A rover's radio travels in a box that locks by hand onto a round socket on the deck. Design the box's lower half.

Datum: socket axis and the seat of the box's own socket, which hangs below it.
- That socket needs a 16 mm passage, and four 2.9 mm screws and four 5 mm pegs alternating on a 34 mm circle, in a 3 mm floor.
- Its locking ring, 84 mm across, lies just under the seat. Fingers must reach and turn it. The deck is 28 mm below.
- Radio board: 44 x 70 mm, holes 36 x 62 mm apart, parts 8 mm high.
- Antenna jack: 6.35 mm thread, through an end wall.
- The lid meets it at 36 mm, with a foam gasket, six 2.9 mm screws at x = -83, 0 and 83, y = ±52, and two 5.4 mm spigots, 1 mm long, round the middle screws.
- A like box may stand beside it, so keep within 62 mm sideways.
- Rain and hosing; 25 a year.

The locking ring decides the layout. The floor lies above it, and a skirt 11 mm deep hangs round it, which still leaves 17 mm to the deck. The skirt is open along one long side and at both ends, so that fingers reach the ring's lobes.

The tub is 180 mm long and 118 mm wide. Its corner posts stand out by 0.6 mm, to 59.6 mm from the axis, inside the 62 mm allowed. Sintered PA12 suits 25 a year and allows 1.5 mm walls. Only over the socket does a 64 mm pad thicken the floor to 3 mm.

The radio board stands on four posts at one end, and the antenna jack goes through the other end wall. Six pillars, 11 mm square, take the lid's screws, and an inward lip gives the gasket an even land.

Two printed halves never shrink quite alike. So one of the lid's spigots sits in a round seat and the other in a slot.

The model, in CadQuery:

```python
"""Radio tub. Its floor lies above its lock collar, and its skirt is open on three sides for the fingers that turn it."""

import cadquery as cq

COVER_WALL = 1.5
PLAY = 0.3
PILOT = {2.9: 2.3}  # thread-forming screws
COARSE = {2.9: 3.6}  # ISO 273 coarse, where pegs or spigots locate a sintered piece
SOCKET_PCD = 34
WIRE_HOLE = 16
PEG_HOLE = 5.6
RADIO_X = 90
RADIO_Y = 59
RADIO_LOW = -11
RADIO_SEAM = 36
RADIO_ARCH, RADIO_POST = (76, 46), (13, 0.6)  # width and rise of the corner posts
RADIO_SCREWS = [(x, y) for x in (-83, 0, 83) for y in (-52, 52)]
RADIO_SPIGOTS, SPIGOT_D, SPIGOT_H, SPIGOT_SLOT = [(x, y) for x, y in RADIO_SCREWS if x == 0], 5.4, 1, 6.8
MODEM_AT = (54, 0)
MODEM_HOLES = (36, 62)
MODEM_Z = 9
RADIO_GASKET = (1.1, 4.1)  # its edges, in from the box's sides
ANTENNA_AT = (-39, 26)


def level(z, x=0, y=0):
    return cq.Workplane("XY", origin=(x, y, z))


def block(edge, low, high):
    """The edge is (half length, half width, corner radius)."""
    x, y, r = edge
    return level(low).rect(2 * x, 2 * y).extrude(high - low).edges("|Z").fillet(r)


def radio_edge(inset):
    return RADIO_X - inset, RADIO_Y - inset, max(5 - inset, 1)


def corner_posts(low, high):
    width, rise = RADIO_POST
    return (
        level(low)
        .rarray(2 * (RADIO_X + rise) - width, 2 * (RADIO_Y + rise) - width, 2, 2)
        .rect(width, width)
        .extrude(high - low)
        .edges("|Z")
        .fillet(3)
    )


lip = block(radio_edge(1), RADIO_SEAM - COVER_WALL, RADIO_SEAM).cut(
    block(radio_edge(RADIO_GASKET[1] + 0.4), RADIO_SEAM - COVER_WALL, RADIO_SEAM)
)

tub = block(radio_edge(0), RADIO_LOW, RADIO_SEAM).faces("<Z").chamfer(0.6)
tub = tub.union(corner_posts(RADIO_LOW + 1, RADIO_SEAM))
for low, high in ((RADIO_LOW, 0), (COVER_WALL, RADIO_SEAM)):
    tub = tub.cut(block((RADIO_X - COVER_WALL, RADIO_Y - COVER_WALL, 3), low, high))

tub = tub.cut(
    level(RADIO_LOW)
    .box(2 * RADIO_ARCH[0], RADIO_Y, -2 * RADIO_LOW, centered=(True, False, True))
    .edges("|Y")
    .fillet(5)
)
tub = tub.cut(level(RADIO_LOW).box(2 * RADIO_X, 2 * RADIO_ARCH[1], -2 * RADIO_LOW).edges("|X").fillet(5))

tub = tub.union(lip)
tub = tub.union(level(1).circle(64 / 2).extrude(2))

tub = tub.union(level(1, *MODEM_AT).rarray(*MODEM_HOLES, 2, 2).circle(6.5 / 2).extrude(MODEM_Z - 1))
tub = tub.cut(level(MODEM_Z, *MODEM_AT).rarray(*MODEM_HOLES, 2, 2).circle(PILOT[2.9] / 2).extrude(-7))

tub = tub.union(level(RADIO_SEAM - 12).pushPoints(RADIO_SCREWS).rect(11, 11).extrude(12).edges("|Z").fillet(3))
tub = tub.cut(level(RADIO_SEAM).pushPoints(RADIO_SCREWS).circle(PILOT[2.9] / 2).extrude(-10))

# a round seat and a slot locate the lid, whatever the two have shrunk
tub = tub.cut(level(RADIO_SEAM, *RADIO_SPIGOTS[0]).circle((SPIGOT_D + PLAY) / 2).extrude(-SPIGOT_H - PLAY))
tub = tub.cut(level(RADIO_SEAM, *RADIO_SPIGOTS[1]).slot2D(SPIGOT_SLOT, SPIGOT_D + PLAY, 90).extrude(-SPIGOT_H - PLAY))

for way in (1, -1):
    tub = tub.cut(level(8.8, 0, way * (RADIO_Y - 0.25)).box(2 * (RADIO_X - 22), 0.5, 1.6))  # styling line

# The wire passage, four screw holes and four peg holes for the socket.
tub = tub.cut(level(0).circle(WIRE_HOLE / 2).extrude(3))
tub = tub.cut(level(0).polarArray(SOCKET_PCD / 2, 45, 360, 4).circle(COARSE[2.9] / 2).extrude(3))
tub = tub.cut(level(0).polarArray(SOCKET_PCD / 2, 0, 360, 4).circle(PEG_HOLE / 2).extrude(3))

tub = tub.cut(
    cq.Workplane("YZ", origin=(-RADIO_X, *ANTENNA_AT)).circle((6.35 + PLAY) / 2).extrude(3)
)  # SMA bulkhead jack

result = tub
```
